Housing and air cylinder of a small two-jaw gripper; 5,000 a year. Datum: rear face z = 0, cylinder axis x = y = 0.

- Piston: 5.95 mm, seal travel z = 7.8 to 12; rod 2.97 mm, head 4.8 mm, closing stop at z = 21.2
- From the rear: cover 6.9 x 2.3 mm on a 7 x 0.4 circlip at z = 1.5; seal retainer 5.54 x 1.6 mm at z = 15.6; rod seal 4.5 mm outside
- Fingers with side sheets: 5.5 mm wide, on 2.5 m6 pins at x = ±8, z = 26.7; each sheet has a 1.35 x 1.3 mm tongue at x = 0
- Side x = 11: M3 air port; M3 x 0.35 needle housing at y = -1.7, z = 4; vent filter 2 mm
- Air passes the needle, then enters ahead of the piston
- Brackets: M3 pairs across (16 apart) and in the left side (9 apart); rear 7 h8 spigot, two M2 and a 2 m6 pin on a 16 x 5 rectangle
- Two 4 mm round switches along the back
- 1.05 MPa proof

The switch grooves run the full length, so they belong in an extruded section. I use 6063-T6, 22 x 12 mm, sawn to 29.5 mm, machined and anodised. The grooves are 4.1 mm with 3 mm mouths, at x = ±3.7, which leaves 0.75 mm to the M3 cross holes.

The cylinder steps down from the rear: 7.01 for cover and spigot, 6 for the piston, 5.5 for the retainer, 4.5 for the seal and 3 for the rod. One chucking can bore them all in line. The thinnest bore wall is 1.4 mm, so proof pressure gives 1.05 x 3 / 1.4 = 2.3 MPa.

A slot 5.6 wide and 6 deep takes fingers and sheets. The pin holes are 2.48 mm, a press fit in both cheeks.

Air runs through straight 1.2 mm drillings, with a 0.5 mm needle seat on the way. Their mouths are left for pressed balls. The inlet begins at z = 12.2, just ahead of the piston seal.

CAD program (build123d, mm):

```python
"""Body."""

import math
from build123d import *

PITCH = {1.4: 0.3, 2: 0.4, 3: 0.5}  # ISO metric coarse threads
POINT = 140  # of the drills, degrees
MOUTH = 0.15  # lead-in of holes
BREAK = 0.1  # the riser's full diameter ends this far short of the inlet's far side
BODY_W = 22
BODY_L = 29.5
BODY_T, FACE_Y = 12, -4.7
BODY_EDGE = 0.4
ANODISE = 0.01  # thickness of the coat: half of it grows outward, so each hole closes by one thickness
BAND_W = 10.5
BAND_DEPTH = 0.3
SWITCH_D = 4.1  # two grooves in the back for 4 mm round cylinder switches, open at both ends
SWITCH_X, SWITCH_SUNK = 3.7, 2  # between the cross holes, so that no screw meets a switch
SWITCH_MOUTH = 3
SWITCH_LIP_R = 0.2
SIDE_X = BODY_W / 2
BACK_Y = FACE_Y + BODY_T
SWITCH_Y = BACK_Y - SWITCH_SUNK
SLOT_W, SLOT_DEPTH = 5.6, 6
PIVOT_X = 8
PIVOT_Z = BODY_L - 2.8
PIVOT_D = 2.5
PIVOT_SEAT_D = PIVOT_D - 0.02  # press fit in both cheeks
MOUNT_M, MOUNT_MOUTH = 3, 0.05  # tapped right through, for screws from either broad face
MOUNT_Z = PIVOT_Z - 11
SIDE_MOUNT_SPAN, SIDE_MOUNT_DEPTH = 9, 4.5  # two M3 in the left side
REAR_MOUNT_M, REAR_MOUNT_DEPTH = 2, 4
REAR_MOUNT_X, REAR_MOUNT_Y = 8, 2.5  # on a diagonal
CENTRING_D, CENTRING_DEPTH = 7, 1.5  # the mouth of the cover's seat takes the user's 7 h8 spigot
DOWEL_D, DOWEL_DEPTH = 2, 3  # for the user's ISO 8734 pin, which clocks the rear face
DOWEL_HOLE = DOWEL_D + 2 * ANODISE  # 2 H9 once anodised, and a slip fit on the m6 pin
DOWEL_AT = (-REAR_MOUNT_X, REAR_MOUNT_Y, 0)
SHEET_T = 0.3
TONGUE_HOLE_D, TONGUE_HOLE_DEPTH = 1.5, 1.6  # below the floor
SHEET_Y = (SLOT_W - SHEET_T) / 2
BORE = 6
GUIDE_D = 3
SEAT_D = CENTRING_D + ANODISE  # of the rear cover: 7 H8 once anodised
BORE_LEAD, LEAD_ANGLE = 0.2, 20  # lead-in for the seals
CLIP_T, CLIP_SLOT, CLIP_GROOVE_D = 0.4, 0.5, 7.3  # for a ring RTW-7, as DIN 472 begins at 8; it bears only the spring
COVER_LAND = 0.6
COVER_PLAY = 0.2
COVER_GROOVE_W = 1.1
POCKET_DEPTH = 1.4
SPRING_L = 7.2
PISTON_LAND = 0.7
CUP_SECTION = 0.75
CUP_ROOM = 1.3
MAGNET_H = 1.5
KEEPER_T = 0.8
BUMPER_T = 0.6
RETAINER_SEAT_D = 5.5
RETAINER_L = 1.6
RECESS_D, RECESS_Z = 5.2, 21.2  # room for the rod's head; its floor is the closing stop
CLIP_Z = CENTRING_DEPTH
COVER_Z = CLIP_Z + CLIP_T
COVER_L = 2 * COVER_LAND + COVER_GROOVE_W
STEP_Z = COVER_Z + COVER_L + COVER_PLAY
SPRING_Z = COVER_Z + COVER_L - POCKET_DEPTH
PISTON_Z = SPRING_Z + SPRING_L
PISTON_L = 2 * PISTON_LAND + CUP_ROOM
KEEPER_Z = PISTON_Z + PISTON_L + MAGNET_H
BUMPER_Z = KEEPER_Z + KEEPER_T
BORE_END_Z = BUMPER_Z + BUMPER_T
ROD_CUP_D = GUIDE_D + 2 * CUP_SECTION
ROD_CUP_Z = BORE_END_Z + RETAINER_L
GUIDE_Z = ROD_CUP_Z + CUP_ROOM
PORT_M, PORT_DEPTH = 3, 4  # M3 x 0.5 air port
PORT_Y, PORT_Z = 1, 11.5  # a push-in fitting 8 across flats clears the needle and both broad faces
FLOOR_X = 5.9  # of the port and the needle chamber
AIR_D = 1.2  # feed, riser and inlet
FEED_X, FEED_Y = 6.4, -0.3  # it crosses the chamber and the port beyond their full threads
RISER_X, RISER_Y = 4.8, -2
INLET_Z, INLET_DEPTH = 12.8, 9.7  # through the riser into the bore, ahead of the piston seal's travel
RISER_DEPTH = INLET_Z + AIR_D / 2 - BREAK
VENT_D, VENT_Y, VENT_Z, VENT_DEPTH = 0.9, 1.6, 6.4, 9  # the spring chamber breathes here
VENT_SEAT_D, VENT_SEAT_DEPTH = 1.9, 1.7
NEEDLE_Z = 4
NEEDLE_Y = -1.7
ORIFICE_D = 0.5  # the needle's seat as drilled
HOUSING_M, HOUSING_PITCH, HOUSING_L = 3, 0.35, 3.4  # M3 x 0.35, set with thread sealant
HOUSING_TAP_DEPTH = HOUSING_L + 3 * HOUSING_PITCH  # the tap's lead ends beyond the housing
CHAMBER_D = HOUSING_M - HOUSING_PITCH
UP = (Align.CENTER, Align.CENTER, Align.MIN)
DOWN = (Align.CENTER, Align.CENTER, Align.MAX)


def slope(degrees):
    return math.tan(math.radians(degrees))


def core_d(m):
    """The tap drill of a thread."""
    return m - PITCH[m]


def core_depth(m, depth):
    """How deep a blind thread is drilled."""
    return depth + 2 * PITCH[m]


def point_l(d):
    """The length of a drill's point."""
    return d / 2 / slope(POINT / 2)


def turned(*outline):
    """A solid of revolution about z, from its half section as (diameter, z)."""
    with BuildPart() as solid:
        with BuildSketch(Plane.XZ):
            with BuildLine():
                Polyline([(d / 2, z) for d, z in outline], close=True)
            make_face()
        revolve(axis=Axis.Z)
    return solid.part


def drilled(d, depth, mouth=0.0, flat=False):
    """The room of a hole that runs from z = 0 down."""
    rim = [(d + 2 * mouth, 0), (d, -mouth)] if mouth else [(d, 0)]
    return turned((0, 0), *rim, (d, -depth), (0, -depth - (0 if flat else point_l(d))))


def tapped(m, depth):
    """The room of a blind tapped hole."""
    return drilled(m, depth, flat=True) + drilled(core_d(m), core_depth(m, depth))


def at(origin, outward):
    return Plane(origin, z_dir=outward).location


def body_section():
    with BuildSketch() as section:
        with Locations((0, FACE_Y)):
            Rectangle(BODY_W, BODY_T, align=(Align.CENTER, Align.MIN))
        chamfer(section.vertices(), BODY_EDGE)
        with Locations((0, FACE_Y)):  # sunk band
            Trapezoid(BAND_W, BAND_DEPTH, 45, align=(Align.CENTER, Align.MIN), mode=Mode.SUBTRACT)
        with Locations((SWITCH_X, SWITCH_Y), (-SWITCH_X, SWITCH_Y)):
            Circle(SWITCH_D / 2, mode=Mode.SUBTRACT)
            Rectangle(SWITCH_MOUTH, SWITCH_D, align=(Align.CENTER, Align.MIN), mode=Mode.SUBTRACT)
        fillet([v for v in section.vertices() if v.Y > SWITCH_Y and abs(v.X) < PIVOT_X], SWITCH_LIP_R)
    return section.sketch


with BuildPart() as body:
    extrude(body_section(), amount=BODY_L)

    # Cylinder: centring recess and cover seat, bore, retainer seat, rod seal seat and rod guide
    add(turned((0, 0), (SEAT_D + 2 * MOUTH, 0), (SEAT_D, MOUTH), (SEAT_D, STEP_Z),
               (BORE + 2 * BORE_LEAD, STEP_Z), (BORE, STEP_Z + BORE_LEAD / slope(LEAD_ANGLE)), (BORE, BORE_END_Z),
               (RETAINER_SEAT_D, BORE_END_Z), (RETAINER_SEAT_D, ROD_CUP_Z), (ROD_CUP_D + 2 * MOUTH, ROD_CUP_Z), (ROD_CUP_D, ROD_CUP_Z + MOUTH),
               (ROD_CUP_D, GUIDE_Z), (GUIDE_D, GUIDE_Z), (GUIDE_D, RECESS_Z - MOUTH), (GUIDE_D + 2 * MOUTH, RECESS_Z),
               (RECESS_D, RECESS_Z), (RECESS_D, BODY_L), (0, BODY_L)), mode=Mode.SUBTRACT)
    with Locations((0, 0, CLIP_Z)):
        Cylinder(CLIP_GROOVE_D / 2, CLIP_SLOT, align=UP, mode=Mode.SUBTRACT)

    # Finger slot, holes for the wear sheets' tongues, and pivot holes
    with Locations((0, 0, BODY_L)):
        Box(BODY_W, SLOT_W, SLOT_DEPTH, align=DOWN, mode=Mode.SUBTRACT)
    with Locations((0, -SHEET_Y, BODY_L), (0, SHEET_Y, BODY_L)):
        add(drilled(TONGUE_HOLE_D, SLOT_DEPTH + TONGUE_HOLE_DEPTH), mode=Mode.SUBTRACT)
    with Locations(*[at((x, BACK_Y, PIVOT_Z), (0, 1, 0)) for x in (-PIVOT_X, PIVOT_X)]):
        add(drilled(PIVOT_SEAT_D, BODY_T, MOUTH), mode=Mode.SUBTRACT)

    # Mounting: threads across, in the left side and in the rear face, and the dowel hole
    with Locations(*[at((x, y, MOUNT_Z), (0, y, 0)) for x in (-PIVOT_X, PIVOT_X) for y in (FACE_Y, BACK_Y)]):
        add(drilled(MOUNT_M, BODY_T / 2, MOUNT_MOUTH), mode=Mode.SUBTRACT)
    with Locations(*[at((-SIDE_X, 0, MOUNT_Z + side * SIDE_MOUNT_SPAN / 2), (-1, 0, 0)) for side in (-1, 1)]):
        add(tapped(MOUNT_M, SIDE_MOUNT_DEPTH), mode=Mode.SUBTRACT)
    with Locations(*[at((side * REAR_MOUNT_X, side * REAR_MOUNT_Y, 0), (0, 0, -1)) for side in (-1, 1)]):
        add(tapped(REAR_MOUNT_M, REAR_MOUNT_DEPTH), mode=Mode.SUBTRACT)
    with Locations(at(DOWEL_AT, (0, 0, -1))):
        add(drilled(DOWEL_HOLE, DOWEL_DEPTH, MOUTH), mode=Mode.SUBTRACT)

    # Air port
    with Locations(at((SIDE_X, PORT_Y, PORT_Z), (1, 0, 0))):
        add(drilled(PORT_M, PORT_DEPTH, flat=True), mode=Mode.SUBTRACT)
        add(drilled(core_d(PORT_M), SIDE_X - FLOOR_X, flat=True), mode=Mode.SUBTRACT)

    # Needle housing's thread, chamber and seat
    with Locations(at((SIDE_X, NEEDLE_Y, NEEDLE_Z), (1, 0, 0))):
        add(drilled(HOUSING_M, HOUSING_TAP_DEPTH, flat=True), mode=Mode.SUBTRACT)
        add(drilled(CHAMBER_D, SIDE_X - FLOOR_X, flat=True), mode=Mode.SUBTRACT)
        add(drilled(ORIFICE_D, SIDE_X - RISER_X), mode=Mode.SUBTRACT)

    # Feed, riser and inlet
    with Locations(at((FEED_X, FEED_Y, 0), (0, 0, -1))):
        add(drilled(AIR_D, PORT_Z), mode=Mode.SUBTRACT)
    with Locations(at((RISER_X, RISER_Y, 0), (0, 0, -1))):
        add(drilled(AIR_D, RISER_DEPTH), mode=Mode.SUBTRACT)
    with Locations(at((SIDE_X, RISER_Y, INLET_Z), (1, 0, 0))):
        add(drilled(AIR_D, INLET_DEPTH), mode=Mode.SUBTRACT)

    # Vent of the spring chamber
    with Locations(at((SIDE_X, VENT_Y, VENT_Z), (1, 0, 0))):
        add(drilled(VENT_SEAT_D, VENT_SEAT_DEPTH, flat=True), mode=Mode.SUBTRACT)
        add(drilled(VENT_D, VENT_DEPTH), mode=Mode.SUBTRACT)

result = body.part
```
